Background: in a robot's gripper a lead screw pulls a nut to and fro, and the nut rocks two forked cranks that close the jaws. Design the nut.

From the screw's axis:

- Screw: M10 × 1.5, stainless steel. Travel 25 mm.
- It moves between two plates 16 mm apart. Each has a guide groove 20 mm wide and 2.5 mm deep along the travel, to stop the nut turning.
- At 16 mm to each side it carries a roller, 10 mm across and 7 mm wide, on a 6 mm pin 14 mm long. The cranks' forks, 7 mm thick, straddle these rollers and swing 24 degrees each way; their tips come to 9 mm from the axis.
- Thrust: 2.9 kN when gripping, 4.4 kN at the motor's peak, shared by both rollers.
- It is greased at each service. 40 a year.

A nut that slides on stainless steel under load should be bronze, so I mill the whole piece from phosphor bronze and need no separate insert. It is 18 mm high, which gives twelve turns of thread. At 4.4 kN the pressure on the flanks is about 16 MPa.

The body is 46 mm wide and 15.6 mm thick, so it clears the plates by 0.2 mm a side. Tongues 19.9 mm wide stand out into both grooves to take the screw's torque on their flanks. They stop 0.3 mm short of the grooves' floors. Their flanks touch after 0.28 degrees of turn. With only 0.1 mm a side, the body's corners, 22 mm out, would meet the plates before that, after 0.26 degrees; with 0.2 mm they have 0.52 degrees, and the tongues touch first.

Each end is slotted 7.5 mm wide for roller and fork, which leaves two cheeks of 4.05 mm. The pin is pressed through both cheeks and so is loaded in double shear. At 2.9 kN each roller pushes with about 1.6 kN, or 41 MPa under the pin.

The part in build123d (millimetres):

```python
"""Crosshead."""

from build123d import *

DOWEL_PRESS = 0.03
PALM_GAP = 16
CRANK_T = 7
CROSS_PIN_X = 16
CROSS_PIN = 6
TONGUE = (20, 2.5)
TONGUE_PLAY = 0.1
SCREW_D = 10
CROSS_H = 18
CROSS_T = PALM_GAP - 0.4  # the tongues touch their grooves before the body's corners meet the plates


def frame(origin, z=(0, 0, 1), x=None):
    return Plane(origin, x_dir=x, z_dir=z).location


def figure(points):
    """A polygon; a third number rounds that corner."""
    turn = sum(a[0] * b[1] - a[1] * b[0] for a, b in zip(points, [*points[1:], points[0]]))
    with BuildSketch(mode=Mode.PRIVATE) as shape:
        Polygon(*[p[:2] for p in (points if turn > 0 else points[::-1])], align=None)
        for x, y, r in (p for p in points if len(p) > 2):
            fillet(shape.vertices().sort_by_distance((x, y, 0))[0], r)
    return shape.sketch


def oblong(w, h, r, x=0, y=0):
    return [(x + u * w / 2, y + v * h / 2, r)[:3 if r else 2] for u, v in ((-1, -1), (1, -1), (1, 1), (-1, 1))]


def prism(points, z0, z1, plane=Plane.XY, mode=Mode.ADD):
    extrude(plane.offset(z0) * figure(points), z1 - z0, dir=plane.z_dir, mode=mode)


def puck(d, z0, z1, at=Location(), mode=Mode.ADD):
    with Locations(at * Pos(0, 0, (z0 + z1) / 2)):
        Cylinder(d / 2, abs(z1 - z0), mode=mode)


def brick(x, y, z, mode=Mode.ADD):
    """A block between pairs of coordinates; a single number is a centred size."""
    spans = [s if isinstance(s, tuple) else (-s / 2, s / 2) for s in (x, y, z)]
    with Locations(tuple(sum(s) / 2 for s in spans)):
        Box(*(abs(s[1] - s[0]) for s in spans), mode=mode)


def drill(places, d, depth):
    with Locations(*places):
        Cylinder(d / 2, depth, align=(Align.CENTER, Align.CENTER, Align.MAX), mode=Mode.SUBTRACT)


CUT = Mode.SUBTRACT

with BuildPart() as nut:
    prism(oblong(2 * CROSS_PIN_X + 14, CROSS_T, 1), -CROSS_H / 2, CROSS_H / 2)
    brick(TONGUE[0] - TONGUE_PLAY, PALM_GAP + 2 * TONGUE[1] - 0.6, CROSS_H)
    for s in (-1, 1):
        prism(oblong(30, CRANK_T + 0.5, 2.5, s * 22), -CROSS_H, CROSS_H, mode=CUT)
    puck(SCREW_D, -CROSS_H, CROSS_H, mode=CUT)
    drill([frame((s * CROSS_PIN_X, PALM_GAP / 2, 0), (0, 1, 0)) for s in (-1, 1)], CROSS_PIN - DOWEL_PRESS, PALM_GAP)

result = nut.part
```
